Each of three joints in a robot arm has a plastic cap over its electronics, and this part seals that cap against dust and splashes. The housing is a tube 79 mm inside, cut off at a slope of 20.5°; its wall at the cut is 2.5 mm thick at the high end, 2.9 mm at the sides and 3.6 mm at the low end. The cap's ledge closes to 1.4 mm from that cut face, measured along the tube's axis, inside a skirt of 87.6 mm, and small screws with shoulders limit how hard it can press. The cap comes off for repairs, so the part should stay with it; 3,000 are needed a year.

Small shouldered screws can't compress a hard seal, so this is soft foam, with closed cells that don't soak up water, and 2 mm thick. Square to the sloping face the gap is 1.4 x cos 20.5° = 1.31 mm, which squeezes it 34%.

A round tube cut at 20.5° has an oval face, longer by 1 / cos 20.5° = 1.068. A round ring would miss the rim at two sides. The gasket is therefore an oval, 84.1 x 78.8 mm inside and 90.1 x 85 mm outside. Its band of about 3 mm covers the tube's wall at the high end and the sides, and still lies inside the skirt. At the low end the wall measures 3.6 x 1.068 = 3.8 mm along the cut, and the band leaves about 1 mm of it bare at the outer edge. The cap's ledge starts 40.6 mm from the tube's axis there, and the band ends at 90.1 / 2 / 1.068 = 42.2 mm, so only (42.2 - 40.6) x 1.068 = 1.7 mm of its width is squeezed. The squeezed foam still runs all round without a gap, but this is its narrowest place. An outer oval 92 mm long would make it about 1 mm wider there, and still fit the skirt, which measures about 87.6 x 1.068 = 93.6 mm along the slope.

The shape is flat, so it's die cut from sheet with adhesive on the cap's side. It then comes away with the cap.

The model, in CadQuery:

```python
"""Large gasket."""

import math
import cadquery as cq

GASKET = 2
GASKET_WIDTH = 3


class Size:
    """One size of joint. Its z runs from the seam toward the cap, its x toward the port."""

    def __init__(self, step_slope, bore):
        self.step_slope = step_slope
        self.bore = bore


LARGE = Size(step_slope=20.5, bore=39.5)


def tan(degrees):
    return math.tan(math.radians(degrees))


def gasket_radii(size):
    """Inner and outer half-axes, along and across the slanted rim."""
    stretch, inner = math.hypot(1, tan(size.step_slope)), size.bore - 0.1
    return (inner * stretch, inner), (inner * stretch + GASKET_WIDTH, inner + GASKET_WIDTH + 0.1)


size = LARGE

inner, outer = gasket_radii(size)
result = cq.Workplane("XY").ellipse(*outer).ellipse(*inner).extrude(GASKET)
```
